Design a cover for the coil terminals at the upper end of a contactor. Measure x from the middle, y outward from the housing's end wall, and z forward from the terminals' clamping face.

- Keep a 12 mm test finger off the coil screws at x = ±15.9, y = 3.7.
- Let a screwdriver reach these and a case screw at x = 5.3, y = 3.7. It must lean outward past a cover whose edge is at y = 2.4, z = 26 to 33.
- Coil wires leave outward along the clamping face and need 3 mm of height.
- Side walls are 41 mm apart. Ribs up to 1.4 mm thick, at x = 0 and ±10.6, project 6.5 mm from z = 14.7 forward.
- The end wall, 1.8 mm thick, has two openings: x = ±9.2 to ±11.3, z = 5.7 to 9.1.
- Parts behind rise to z = 5.5, screw heads to z = 7.9; power wires pass in front of z = 21.2.
- It is pushed on along y without tools, and can be pulled off.
- UL 94 V-0, 55 °C; 200,000 a year.

Fingers must stay out while a screwdriver and wires get in. A curved hood fills the space between the side walls, with 1.9 mm slots that pass over the ribs.

In front of each of the three screws a 7 mm scoop leads the blade to a 6.3 mm hole, too small for the finger. The holes lie 0.4 mm further out than the screws, because the screwdriver leans. The fourth bay has no screw and stays closed. Outward of the coil screws, aprons reach back to 3 mm from the clamping face, which leaves the wire its way out.

Two legs, 1.2 mm thick, snap through the end wall. Each is free over 8 mm and bends 0.4 mm: 1.5 x 1.2 x 0.4 / 8² = 1.1% strain. Unfilled V-0 polyamide takes this well, and a slope behind each barb lets the guard be pulled off.

It is injection moulded, hollow from behind. Holes, slots and barbs all run along z, so the mould needs no slides.

The model, in CadQuery:

```python
"""Upper coil guard.

Here y runs from the contactor's middle and z from its mounting panel: the brief's y = 0 lies at 25.5, its z = 0 at 38.8.
"""

import cadquery as cq

DRAFT = 0.5
PLAY = 0.2
THIN = 1.2
WIDTH = 45
TOP = 35
BOTTOM = 34
PITCH, BOTH = 10.6, (1, -1)
POLES = [(k - 1.5) * PITCH for k in range(4)]
RIBS = [-PITCH, 0, PITCH]
END_Y = 29.2
CASE_SCREWS = [(POLES[2], END_Y), (POLES[1], -END_Y)]
COIL_SCREWS = [(POLES[0], END_Y), (POLES[3], END_Y), (POLES[3], -END_Y)]
RIB_Z = 53.5
ROOM_Y = 23.8
LEDGE_Y = 25.5
BAY_W = 9.4
ACCESS_D = 6.3
SKIRT_W = 7.9
BARB = 0.5
RAMP = 0.25
APRON_Z, HOOD_Z, HOOD_NOSE, SCOOP_W, LEG_W, LEG_H = 41.8, 44.7, 60, 7, 1.2, 3
UPPER_HOOD = (TOP, 51, [x for x, y in CASE_SCREWS + COIL_SCREWS if y > 0])


def drafted(w, h, length, r=0):
    """A prism along z that narrows away from its foot."""
    profile = cq.Sketch().rect(w, h)
    if r:
        profile = profile.vertices().fillet(r).reset()
    return cq.Workplane("XY").placeSketch(profile).extrude(length, taper=DRAFT)


def boss(spots, w, h, z0, z1, r=0):
    """A boss or pocket of w x h at each spot, drafted from z0 to z1."""
    prism = drafted(w, h, abs(z1 - z0), r)
    if z1 < z0:
        prism = prism.rotate((0, 0, 0), (1, 0, 0), 180)
    return cq.Workplane("XY", origin=(0, 0, z0)).pushPoints(spots).eachpoint(prism.val())


def barbed(x, thickness, root, catch, ramp=0):
    """The corners of a snap leg that hangs from root, with its barb outward; with a ramp, it can be pulled out again."""
    x0, x1, end = x - thickness / 2, x + thickness / 2, catch - 1.6
    return [(x0, root), (x0, end), (x1 - PLAY, end), (x1 + BARB, catch - 0.3), (x1 + BARB, catch), (x1, catch + ramp), (x1, root)]


def hood_section(top, inset=0, x=0):
    """The curved side view of a coil terminal guard, or of the room under it."""
    return (
        cq.Workplane("YZ", origin=(x, 0, 0))
        .moveTo(top - inset, HOOD_Z)
        .threePointArc((top - 2.5 - inset, RIB_Z - inset / 2), (LEDGE_Y + PLAY - inset / 2, HOOD_NOSE - inset))
        .lineTo(LEDGE_Y - inset, HOOD_Z)
        .close()
    )


def hood(top, floor, scoops):
    """The outside of a coil terminal guard: slotted for the ribs, scooped for the screwdriver."""
    return (
        hood_section(top)
        .extrude(WIDTH / 2, both=True)
        .intersect(boss([(0, LEDGE_Y + 10)], 3 * PITCH + BAY_W - 0.7, 20, HOOD_Z, HOOD_NOSE))
        .cut(boss([(x, LEDGE_Y) for x in RIBS], 1.9, 20, HOOD_NOSE, RIB_Z - 0.4))
        .cut(boss([(x, LEDGE_Y) for x in RIBS], 1.9, 2 * (top - 3.6 - LEDGE_Y), HOOD_NOSE, HOOD_Z))
        .cut(boss([(x, END_Y + 7) for x in scoops], SCOOP_W, 20, HOOD_NOSE, floor, r=3.2))
    )


def coil_guard(top, floor, scoops):
    guard = hood(top, floor, scoops)
    for x in POLES:
        room = hood_section(BOTTOM if x in scoops else top, THIN, x).extrude((PITCH - LEG_W) / 2, both=True)
        if x in scoops:
            room = room.cut(cq.Workplane("XY", origin=(x, BOTTOM, floor - 2)).rect(WIDTH, WIDTH).extrude(WIDTH))
        guard = guard.cut(room)

    # The holes lie a little outward of the screws, as the screwdriver leans to pass the cover further forward
    holes = (
        cq.Workplane("XY", origin=(0, 0, HOOD_Z))
        .pushPoints([(x, END_Y + 2 * PLAY) for x in scoops])
        .circle(ACCESS_D / 2)
        .extrude(floor - HOOD_Z)
    )
    guard = guard.cut(holes)

    # Two legs snap through the housing's end wall
    leg = (
        cq.Workplane("XY", origin=(0, 0, HOOD_Z))
        .polyline(barbed(PITCH, LEG_W, top - 3, ROOM_Y - 2 * PLAY, RAMP))
        .close()
        .extrude(LEG_H)
    )
    guard = guard.union(leg).union(leg.mirror("YZ"))

    # Aprons keep a finger off the coil screws and let the wire pass
    return guard.union(boss([(s * (POLES[3] + PLAY), BOTTOM - THIN / 2) for s in BOTH], SKIRT_W, THIN, HOOD_Z, APRON_Z))


result = coil_guard(*UPPER_HOOD)
```
